This part holds a swivelling spray head behind the rear wall of a vehicle. Datum: the head's upright pan axis, at the level of the surface that the head stands on.

The wall's outer face is 40 mm in front of the axis. It offers two M6 threads, 28 and 52 mm below the datum. The head stands on a fixed post with a 14 mm foot, which has a flat 6 mm from the axis, on the side away from the wall, and is drawn down by an M8 screw and a 24 mm washer from below. The post mustn't turn when the pan servo stalls at 4.5 N m. The head sweeps round little more than 1 mm above the surface, so nothing may stand up there.

Head and hose weigh 2.5 kg, centred 120 mm up; count on five times that, in any direction. Outdoors, wet with chemical. 400 a year.

A shelf and a wall flange at right angles are one fold, so it is an L of 5 mm S355, 40 mm wide, laser-cut, bent and powder coated.

The bump load is 2.5 x 9.81 x 5 = 123 N at 120 mm, or about 15 N m. The weakest section is across the post's hole, where 25.7 mm of width remains: 15,000 / 107 mm³ = 140 MPa, well under 355.

The post's hole is 14.3 mm with a flat 6.15 mm from the axis. The laser cuts the flat for nothing, and it takes the servo's stall torque without a key or a second screw. The top stays bare because the post is screwed from below.

The flange hangs down 64 mm, which leaves 12 mm under the lower screw. The inside bend radius is 7.5 mm. The shelf's free corners are rounded to 14 mm, since people walk past them.

The part in CadQuery (millimetres):

```python
"""Head bracket. The origin lies on the pan axis, on the bracket's top."""

import cadquery as cq

WALL = 2
REAR_X = 598
PAN_X = 640
HEAD_Z = 428
PAN_SPIGOT_D = 14
BRACKET_T = 5
BRACKET_W = 40
BRACKET_Z = 388
BRACKET_PITCH = 24
BRACKET_SCREWS_Z = (BRACKET_Z - BRACKET_PITCH / 2, BRACKET_Z + BRACKET_PITCH / 2)
CLEARANCE = {3: 3.4, 4: 4.5, 5: 5.5, 6: 6.6, 8: 9, 10: 11}

POST_FLAT = 6

wall, half, under = REAR_X + WALL - PAN_X, BRACKET_W / 2, BRACKET_SCREWS_Z[0] - 12 - HEAD_Z
radius = 1.5 * BRACKET_T  # inside the bend
reach = radius + BRACKET_T

# Bent sheet, drawn from the side
bracket = (
    cq.Workplane("XZ")
    .moveTo(wall, under)
    .lineTo(wall, -reach)
    .tangentArcPoint((reach, reach))
    .lineTo(18, 0)
    .lineTo(18, -BRACKET_T)
    .lineTo(wall + reach, -BRACKET_T)
    .tangentArcPoint((-radius, -radius))
    .lineTo(wall + BRACKET_T, under)
    .close()
    .extrude(half, both=True)
    .edges("|Z and >X").fillet(14)
    .edges("|X and <Z").fillet(4)
)

post = (
    cq.Sketch()
    .circle(PAN_SPIGOT_D / 2 + 0.15)
    .push([(POST_FLAT + 0.15 + 1, 0)])  # the flat that clocks the post
    .rect(2, PAN_SPIGOT_D, mode="s")
    .reset()
)
bracket = bracket.cut(cq.Workplane("XY").placeSketch(post).extrude(-BRACKET_T))

screws = (
    cq.Workplane("YZ", origin=(wall, 0, 0))
    .pushPoints([(0, z - HEAD_Z) for z in BRACKET_SCREWS_Z])
    .circle(CLEARANCE[6] / 2)
    .extrude(BRACKET_T + 1, both=True)
)

result = bracket.cut(screws)
```
